A heavy fixture is lowered onto a table between bars. This bar, on the left, also clamps it against the bar opposite.

- Datum: table top z 0; the bar's inner face at y 0, the table's edge at y 20.
- Fixture: base 478 mm wide in a space of 480, its edge flat up to z 15. It comes down by lifting aid and may land a little off.
- Table threads: two M6, 150 mm apart, at y 10.
- Clamping: a bought knurled thumb screw, M8 × 25, with a head 30 in diameter and 6 thick. Tightened by hand it presses with about 600 N.
- On top lies a wear strip, 172 × 14 mm, under the same M6 screws.
- 60 a year.

The thumb screw has to cross 2 mm of play. Through a bar 20 thick, an M8 × 25 reaches 5 mm past the inner face, which is enough. The bar also fills the strip out to the table's edge, so the 30 mm head hangs over the side, although its centre is only 8 mm above the table. That height puts the tip well inside the fixture's flat edge.

The bar is 180 long and 18 high, milled from 6061. Between its screws it bends like a beam: 600 × 150 / 4 = 22.5 N m. At the middle the M8 hole leaves about 10 of the 18 mm, 3 of them narrowed by the bevels, and the stress is about 38 MPa. The thread is 20 long, two and a half diameters, so plain aluminium lasts under a hand screw.

Both long top edges have a 3 mm bevel, more than the play, to lead the fixture in. The wear strip leaves them free. The cross thread is tapped in a jig, and the bar is black anodised.

The model, in CadQuery:

```python
"""Clamp fence. The left fence: its thumb screw presses the fixture against the right one.

Here y = 0 is the middle of the bar's width: its inner face lies at y = -10, and the table's edge at y = 10.
"""

import cadquery as cq

CLEAR = {2: 2.4, 2.5: 2.9, 3: 3.4, 4: 4.5, 5: 5.5, 6: 6.6, 8: 9, 10: 11}  # ISO 273
FENCE_L = 180
FENCE_W = 20
FENCE_H = 18
FENCE_PITCH = 150
FENCE_LEAD_IN = 3


def tap_through(body, m, face, point):
    """A threaded hole from this point through the piece. Threads are plain."""
    return body.faces(face).workplane(origin=point).hole(m)


def make_fence():
    """The pack's fixture is lowered between the fences, whose bevels lead it in."""
    return (
        cq.Workplane("XY")
        .box(FENCE_L, FENCE_W, FENCE_H, centered=(True, True, False))
        .edges("|X and >Z")
        .chamfer(FENCE_LEAD_IN)
        .faces(">Z")
        .workplane(origin=(0, 0, FENCE_H))
        .rarray(FENCE_PITCH, 1, 2, 1)
        .hole(CLEAR[6])
    )


result = tap_through(make_fence(), 8, ">Y", (0, FENCE_W / 2, FENCE_H / 2 - 1))
```
